A 38 mm cable bundle rises along a robot's upright axis and is twisted as the robot turns, so its lower end needs a fixed hold under an iron deck. Take the axis and the deck's underside as datum: the bundle's clamp is centred 50 mm below the deck and has two M6 screws, 39 mm to either side, on a flat upright seat 25 mm in front of the axis; the deck offers two M6 threads 46 mm in front and 39 mm to either side. A tube's collar, 74 mm across, hangs 3 mm below the deck round the axis, and below the clamp the bundle bends away to the rear. The twist is 2 N m either way, indoors; 1,500 a year.

The bracket must turn an upright seat into two feet under the deck, and get past the collar. I laser-cut it from 3 mm S235, bend both feet in one stroke and zinc-plate it.

A plain full-width plate 25 mm from the axis would run into the collar, whose radius is 37 mm. So the piece is a fork: a 24 mm bar carries the clamp, and two 18 mm legs rise with a gap of 60 mm between them. They pass the collar with more than 2 mm to spare.

The twist reaches the legs as a pair of forces, 2,000 / 78 = 26 N each. Over 50 mm of height that gives 1,280 N mm / 27 mm³ = 47 MPa, against 235. The bends have an inner radius of 3 mm. All four holes are 6.6 mm, so the fitter can shift the clamp slightly onto the axis.

The part in CadQuery (millimetres):

```python
"""Lower twist bracket, drawn lying down. The origin is midway between the clamp's screws on the seat, 25 in front of the axis and 50 below the deck;
y points up to the deck, and z to the front. The clamp sits under z = 0, and the feet are bent toward +z."""

import cadquery as cq

CLEAR = {3: 3.4, 4: 4.5, 5: 5.5, 6: 6.6, 8: 9, 10: 11, 12: 13.5, 16: 17.5}

DECK_UNDER = 124
CLAMP_W = 16
HARNESS_BEND = 50
HARNESS_LOW = 16
TWIST_SPAN = 78
LOWER_TWIST_Z = HARNESS_LOW + HARNESS_BEND + CLAMP_W / 2
TWIST_T, TWIST_BAR, TWIST_LEG, TWIST_FOOT, TWIST_CORNER = 3, 24, 18, 21, 5  # of the bracket; foot: from the clamp's seat to the screws in the deck
TWIST_RISE = DECK_UNDER - LOWER_TWIST_Z

TWIST_SCREWS = tuple((side * TWIST_SPAN / 2, 0) for side in (-1, 1))
TWIST_BEND_Y, TWIST_TOE = TWIST_RISE - 2 * TWIST_T, TWIST_FOOT + TWIST_LEG / 2  # where the legs' bend begins, and where the feet end


def twist_fork(end):
    """The bracket's bar with its two legs, which stand on either side of the tube's collar."""
    outer, inner = (TWIST_SPAN + TWIST_LEG) / 2, (TWIST_SPAN - TWIST_LEG) / 2
    half = [(outer, -TWIST_BAR / 2), (outer, end), (inner, end), (inner, TWIST_BAR / 2)]
    return (
        cq.Workplane("XY")
        .polyline([*half, *((-x, y) for x, y in half[::-1])])
        .close()
        .extrude(TWIST_T)
        .edges("|Z and (not >Y)")
        .fillet(TWIST_CORNER)
    )


bracket = twist_fork(TWIST_BEND_Y).pushPoints(TWIST_SCREWS).circle(CLEAR[6] / 2).cutThruAll()

bend = (
    cq.Workplane("XZ", origin=(0, TWIST_BEND_Y, 2 * TWIST_T))
    .moveTo(0, -1.5 * TWIST_T)
    .rect(TWIST_LEG, TWIST_T)
    .revolve(90, (0, 0, 0), (1, 0, 0))
)

foot = (
    cq.Workplane("XZ", origin=(0, TWIST_RISE, 0))
    .moveTo(0, (2 * TWIST_T + TWIST_TOE) / 2)
    .rect(TWIST_LEG, TWIST_TOE - 2 * TWIST_T)
    .extrude(TWIST_T)
    .edges("|Y and >Z")
    .fillet(TWIST_CORNER)
    .moveTo(0, TWIST_FOOT)
    .circle(CLEAR[6] / 2)
    .cutThruAll()
)

for x, _ in TWIST_SCREWS:
    bracket = bracket.union(bend.translate((x, 0, 0))).union(foot.translate((x, 0, 0)))

result = bracket
```
